A rocking hook latches the lid of a pressure chamber. It needs a bearing on top of the lid, under the operator's knob. Datum: the lid's top face, directly below the hook's pivot.

- Pivot: a 5 x 28 mm cross pin, 4 mm above the lid.
- Hook: 8 mm thick; between its end positions, and up to 8.6 mm above the lid, it sweeps from 9.4 mm ahead to 6.3 mm behind. It pulls the pin down toward the lid with up to 680 N.
- Return spring: 4.8 mm across, 12 mm long when fitted, standing on the lid 10.5 mm behind the datum and pressing up on the knob. It must not tip over.
- Knob: when rocked back, its rear edge comes down to 8.6 mm above the lid.
- Lid: M4 threads 10.5 mm ahead, 10 mm to each side. Its front edge is 21 mm ahead, its window 40 mm behind. The hook passes through a slot in it, 11 mm wide, from 14.5 mm ahead to 5 mm behind.
- Wet gloves, xylene splashes.
- 400 a year.

The hook's pull presses this part onto the lid, so the lid carries the 680 N and two M4 screws only keep the block in place and take the light pull when the lid is raised by its knob. For the same reason 1.5 mm of metal under the pin is enough: it is squeezed between pin and lid, not bent. Only the inner 1.2 mm of each cheek overhangs the lid's slot.

The block is 30 x 32 mm and 8 mm thick, which leaves 0.6 mm under the rocked knob. Its slot is 8.6 mm wide, 0.3 mm more than the hook at each side, and runs from 10 mm ahead to 6.5 mm behind the pivot, beyond the hook's sweep. The pin is a press fit in both cheeks, about 9.7 mm in each: 340/(5 x 9.7) = 7 MPa, little for aluminium.

A 5.2 mm hole right through the block lets the spring stand on the lid and guides 8 of its 12 mm. The screws have 4.5 mm holes.

The outline is laser cut from 6061-T6 plate, the holes are drilled, the pin's hole is reamed to 4.97 mm, and the part is tumbled and powder coated black with that hole plugged. A drill alone does not hold a press fit, and a coat of 0.07 mm would narrow the hole by 0.14 mm.

The part in FreeCAD (millimetres):

```python
"""Latch base. The hook's pull presses it onto the lid; it holds the pivot and guides the spring."""

import FreeCAD as App
import Part
from FreeCAD import Vector

RIGHT = Vector(1, 0, 0)
SIDES = (-1, 1)

TIGHT = 0.03                                    # dowel pins are pressed into holes so much smaller
LID_Z = 5.5
LID_T = 15
LID_TOP = LID_Z + LID_T
KNOB_Y = -131
LATCH_BASE = (30, 32, 8)
ROCKER_Z = LID_TOP + 4
KNOB_Z = LID_TOP + 12
HOOK_T = 8
LATCH_SPRING, LATCH_SPRING_Y = (4.8, 0.6, KNOB_Z - LID_TOP, 15.5), 10.5     # across, wire, fitted and free length
LATCH_SCREWS = [Vector(10 * s, KNOB_Y - 10.5, LID_TOP + LATCH_BASE[2]) for s in SIDES]


def rod(d, z0, z1, place=Vector(0, 0, 0), way=Vector(0, 0, 1)):
    return Part.makeCylinder(d / 2, z1 - z0, place + way * z0, way)


def latch_base_block():
    length, width, height = LATCH_BASE
    block = Part.makeBox(length, width, height, Vector(-length / 2, -width / 2, 0))
    block = block.makeFillet(4, [e for e in block.Edges if e.BoundBox.ZLength > height / 2])
    x = HOOK_T / 2 + 0.3
    return block.cut(Part.makeBox(2 * x, 16.5, height + 2, Vector(-x, -10, -1)))


cuts = [
    rod(5 - TIGHT, -20, 20, Vector(0, 0, ROCKER_Z - LID_TOP), RIGHT),
    rod(LATCH_SPRING[0] + 0.4, -1, LATCH_BASE[2] + 1, Vector(0, LATCH_SPRING_Y, 0)),
]
cuts += [rod(4.5, -12, 1, p + Vector(0, -KNOB_Y, -LID_TOP)) for p in LATCH_SCREWS]

part = latch_base_block()
for tool in cuts:
    part = part.cut(tool)

result = part.removeSplitter()
Part.show(result)
```
